Non-turning bearing end for the main brush of a robot vacuum. The user lifts brush and cap out together to remove hair.

- Datum: end face of the brush core (17 mm across), z away from the brush, in mm.
- Brush pin: 5 diameter, projects to z = 7.4, turns at 1,200 rpm.
- Bearing: an oil-filled bush, 8 outside, 5 long, bore 5.04, carried by this part.
- Support: a 2 mm plate from z = 3 to 5 with a notch 12 wide, open downward, its top 6 above the axis. A tongue from below closes the notch at 5.9 under the axis.
- Load: up to 9 N across the axis when a cord jams the brush.
- Surroundings: dust, hair and grit.
- Quantity: 50,000 a year.

Acetal slides easily in the notch when the brush is lifted out, and injection moulding gives the square, the flange and the bore in one shot.

An 11.8 mm square fits the 12 mm notch with 0.1 mm at each side, so the cap cannot turn with the pin. It is 6 mm long and passes right through the plate.

Between brush and plate stands a flange, 20 mm across and 2.4 mm thick. It covers the 17 mm core end, and so makes it harder for hair to reach the pin.

The bush presses into a 7.92 mm bore with a chamfered mouth. Behind it the bore narrows to 5.6 mm, which clears the pin, and stops 1 mm short of the outer face. That closed end keeps grit out of the bearing.

A jam loads the bush with 9 N over 5 × 5 mm, or 0.36 MPa, which is light for sintered bronze.

The model, in CadQuery:

```python
"""Roller end cap. z = 0 is the flange's face toward the brush, 0.2 mm beyond the end face of the brush core; z points away from the brush."""

import cadquery as cq

DRAFT = 0.6
AXLE_D = 5
BUSH_D = 8
BUSH_L = 5
CORE_D = 18
IDLER_W = 11.8

flange = cq.Workplane("XY").circle((CORE_D + 2) / 2).extrude(2.4)

outline = cq.Sketch().rect(IDLER_W, IDLER_W).vertices().fillet(1)
idler = cq.Workplane("XY", origin=(0, 0, 2.4)).placeSketch(outline).extrude(6, taper=DRAFT)

bush_bore = cq.Workplane("XY").circle((BUSH_D - 0.08) / 2).extrude(BUSH_L)
axle_bore = cq.Workplane("XY").circle((AXLE_D + 0.6) / 2).extrude(7.4)

part = flange.union(idler).cut(bush_bore).cut(axle_bore)

result = part.faces("<Z").edges(cq.selectors.RadiusNthSelector(0)).chamfer(0.4)
```
